Toy tank tracks run as roller chains, in which every second link is this one. At 440 a year it is among our most numerous pieces.

Take the middle between its two joints as datum. The joints turn on 4.6 mm pins, and with the chain pulled taut the pins must stand 15.04 apart; that sets the track's slack, as there is no tensioner. The winding hub lies 5 under the top run, which must not sag onto it. Outside plates run along both sides, with 11.6 between them.

The link drops into a sprocket 7 wide with twelve pockets of 9.5 diameter, centred 29.5 from the axle. A seated joint lies on a radius of 28.98, just clear of the pocket's floor. The link also has to keep the chain from walking off sideways, and it lies on the floor as the tank's foot. The pins' heads, 8.5 across, touch the floor beside it.

The pull is about 2 N. Floors are dry and indoors.

Two newtons load this link very little, so fit and pitch decide it. Two barrels, 8.3 across, sit in the pockets and clear the floor by 0.07. Two cheeks, 1.6 thick and 7.8 apart, straddle the sprocket with 0.4 at each side and so guide the chain. Over the cheeks it is 11 wide, which leaves 0.3 to each plate.

The cheeks' eyes are 8.5 across, level with the pins' heads, so both rest on the floor. Between them the link narrows to a 6.6 waist.

The bores are 4.9, for 0.3 of play on the pins. A pull takes up that play outward, so they are set 14.74 apart to give 15.04 taut. Printing alone won't hold that over a whole track. The link is printed in PLA with only its bores undersize, at 4.6, and both are drilled to 4.9 in a jig. The program draws them as drilled, so BARREL_BORE is set to 4.6 for the print only. Printed fat all over, the barrels would use up their 0.07 in the pockets.

It prints with the bores upright, and the upper cheek is bridged from barrel to barrel.

CAD program (CadQuery, mm):

```python
"""Inner link."""

import math
import cadquery as cq

RUN = 0.3  # turns freely
EASE = 0.3  # lead-in chamfer at the mouth of a bore
PIN_D = 4.6
PITCH = 15
LINK_D = 8.5
LINK_W = 11
WAIST = 6.6
CHEEK_T = 1.6
BARREL_D = 8.3
BARREL_BORE = PIN_D + RUN
SLACK = 0.04  # a link, pulled taut; the top run then sags 4.6, and the winding hub lies 5 under it
BARREL_PITCH = PITCH + SLACK - RUN


def polar(radius, angle, origin=(0, 0)):
    return (origin[0] + radius * math.cos(math.radians(angle)), origin[1] + radius * math.sin(math.radians(angle)))


def bearing(origin, point):
    return math.degrees(math.atan2(point[1] - origin[1], point[0] - origin[0]))


def link_outline(level):
    """Two eyes a pitch apart, with a hollow waist that runs into both."""
    hollow_r = (PITCH**2 + WAIST**2 - LINK_D**2) / (4 * (LINK_D - WAIST))
    normal = bearing((PITCH / 2, 0), (0, WAIST / 2 + hollow_r))
    x, y = polar(LINK_D / 2, normal, (PITCH / 2, 0))
    end = (PITCH + LINK_D) / 2
    return (
        cq.Workplane("XY", origin=(0, 0, level))
        .moveTo(-x, y)
        .threePointArc((0, WAIST / 2), (x, y))
        .threePointArc((end, 0), (x, -y))
        .threePointArc((0, -WAIST / 2), (-x, -y))
        .threePointArc((-end, 0), (-x, y))
        .close()
    )


gap = LINK_W - 2 * CHEEK_T
barrels = cq.Workplane("XY").rarray(PITCH, 1, 2, 1).circle(BARREL_D / 2).extrude(gap / 2, both=True)
link = (
    barrels
    # cheeks, which straddle the sprocket
    .union(link_outline(-LINK_W / 2).extrude(CHEEK_T))
    .union(link_outline(gap / 2).extrude(CHEEK_T))
    .faces(">Z")
    .workplane(origin=(0, 0, 0))
    .rarray(BARREL_PITCH, 1, 2, 1)
    .hole(BARREL_BORE)
)
# the bores are the smallest circles in the outer faces
link = link.faces("<Z or >Z").edges(cq.selectors.RadiusNthSelector(0)).chamfer(EASE)

result = link
```
